- A lid over the middle of a linear axis's load table. It keeps chips off a thin steel strip that arches beneath it.
- Datum: the table's centre, at the level of the ledges that the lid rests on.
- Recess: 104 mm wide, 300 mm long, 3.5 mm deep. The ledges along both sides are 2 mm wide.
- M3 threads at (±40, ±144) mm. They go through two acetal tongues, one at each end of the recess, 92 mm wide, 12 mm long and 6.8 mm thick. The tongues' tops are level with the ledges and carry the lid's ends.
- The strip's crest lies 3.3 mm under the ledges, and only about 0.35 mm at 26 K below the set-up temperature.
- Users bolt flat plates across the table, so nothing may stand above the recess.
- Loads: falling chips and a resting hand.
- 300 a year.

Depth decides this part. With the strip only 0.35 mm below in the cold, there can be no ribs or folded edges underneath, so it is a flat sheet.

Above, lid and screw heads share 3.5 mm. A button-head M3 is 1.65 mm high: on 1.5 mm sheet that makes 3.15 mm, on 2 mm sheet 3.65 mm, which is too much. So I take 1.5 mm, and stainless steel for its stiffness and because scratches from chips do not make it rust.

- The outline is 103 x 299 mm. It drops in with 0.5 mm to spare all round and still rests 1.5 mm on each ledge.
- Four 3.4 mm holes match the threads.
- The corners have a 2 mm radius.

Laser cutting makes all of it in one step, without a tool.

CAD program (FreeCAD, mm):

```python
"""Table cover."""

import FreeCAD as App
import Part
from FreeCAD import Vector


def four(a, b):
    return [(i * a, j * b) for i in (-1, 1) for j in (-1, 1)]


CLEARANCE = {3: 3.4, 4: 4.5, 5: 5.5, 6: 6.6, 8: 9.0, 10: 11.0}

TABLE = (136, 300)
SHIELD, SHIELD_SHEET, SHIELD_SCREW = (103, 299), 1.5, (40, 6)
SHIELD_HOLES = four(SHIELD_SCREW[0], TABLE[1] / 2 - SHIELD_SCREW[1])

size = SHIELD
thick = SHIELD_SHEET
radius = 2
holes = SHIELD_HOLES

piece = Part.makeBox(size[0], size[1], thick, Vector(-size[0] / 2, -size[1] / 2, 0))
corners = [e for e in piece.Edges if e.BoundBox.ZLength > thick / 2]
piece = piece.makeFillet(radius, corners)

for x, y in holes:
    piece = piece.cut(Part.makeCylinder(CLEARANCE[3] / 2, thick, Vector(x, y, 0)))

result = piece
Part.show(result)
```
